- The front panel of a centrifuge's machine bay. Room air for the condenser enters through it, and the operator's two switches sit in it.
- Datum: middle of the bay's lower edge, on the panel's outer plane; z up.
- Opening: between side panels at x ±249, from z 0 to 254.
- Condenser: 420 wide, from z 5 to 205, about 10 mm behind the panel.
- Below: a frame flange, against the panel's back up to z 32, with M5 threads at z 13.5, x ±73 and ±219.
- Above: the lower edge of a plastic fascia begins at z 254, 0.2 mm ahead of the outer plane. Behind it there is free height up to z 260. No screws may show there.
- At x ±100 a frame edge stands 1.8 mm behind the outer plane, z 214 to 219.
- Snap-in key switch, cut-out 26 × 16 at x 133, z 239; rocker, 40 × 16 at x 176, same height. Both suit a 1.5 mm panel.
- Fingers must stay out. The panel needs an earth connection.
- 200 a year.

The snap-in switches fix the sheet at 1.5 mm, so it is DC01, laser-cut flat and powder coated. An earth stud is welded on the back and masked.

The air needs area in front of the condenser. I cut 126 slots of 58 × 5 mm in seven columns and eighteen rows. They open about 360 cm², some 46% of their field, and 5 mm is too narrow for a finger. The frame flange covers the lowest row but for 0.5 mm, so air passes through the other seventeen, about 340 cm². The bars between the rows are 5 mm as well, and 6.5 mm between columns ties them together. The field ends at z 202.5, well below the switches.

Screws may show only along the bottom. At the top, two tongues of 30 mm rise 3.5 mm above the bay's edge, behind the fascia, which keeps them from coming forward. The frame edge behind the panel at the same places stops it from being pushed in. To remove the panel, a fitter takes off four screws, swings its foot forward and draws it down and out.

CAD program (CadQuery, mm):

```python
"""Grille."""

import cadquery as cq

T1 = 1.52
CLEAR = {2: 2.4, 3: 3.4, 4: 4.5, 5: 5.5, 6: 6.6, 8: 9, 12: 13.5}  # clearance holes
HALF_W = 274
Z_BAY = 322
Z_TIER = 576
SEAM, RETURN = 0.5, 25  # half the gap between panels; front and rear returns of the side panels
PANEL_HALF = HALF_W - RETURN - 1
SCREW_OFF = 13.5  # dome screws above and below each seam
FRONT_SCREWS = [-219, -73, 73, 219]
SLOT_L, SLOT_W, SLOT_ROW, SLOT_COLUMN = 58, 5, 10, 64.5
GRILLE_VENTS, GRILLE_VENT_Z = (7, 18), 115
KEY_SWITCH, MAINS_SWITCH, SWITCH_Z = 133, 176, 561
KEY_HOLE = (26, 16)
ROCKER_HOLE = (40, 16)
TONGUE_X, TONGUE_W, TONGUE_H = 100, 30, 3.5

BAY_H = Z_TIER - Z_BAY

panel = cq.Workplane("XY", origin=(0, 0, SEAM)).box(
    2 * PANEL_HALF, T1, BAY_H - 2 * SEAM, centered=(True, False, False)
)

# tongues, which the fascia's rim holds
tongues = (
    cq.Workplane("XY", origin=(0, 0, BAY_H - SEAM))
    .pushPoints([(-TONGUE_X, 0), (TONGUE_X, 0)])
    .box(TONGUE_W, T1, TONGUE_H + SEAM, centered=(True, False, False))
)

screws = (
    cq.Workplane("XZ")
    .pushPoints([(x, SCREW_OFF) for x in FRONT_SCREWS])
    .circle(CLEAR[5] / 2)
    .extrude(-T1)
)

vents = (
    cq.Workplane("XZ", origin=(0, 0, GRILLE_VENT_Z))
    .rarray(SLOT_COLUMN, SLOT_ROW, *GRILLE_VENTS)
    .slot2D(SLOT_L, SLOT_W)
    .extrude(-T1)
)

result = panel.union(tongues).cut(screws).cut(vents)

for x, size in ((KEY_SWITCH, KEY_HOLE), (MAINS_SWITCH, ROCKER_HOLE)):
    window = (
        cq.Workplane("XZ", origin=(x, 0, SWITCH_Z - Z_BAY))
        .rect(*size)
        .extrude(-T1)
        .edges("|Y")
        .fillet(0.5)
    )
    result = result.cut(window)
```
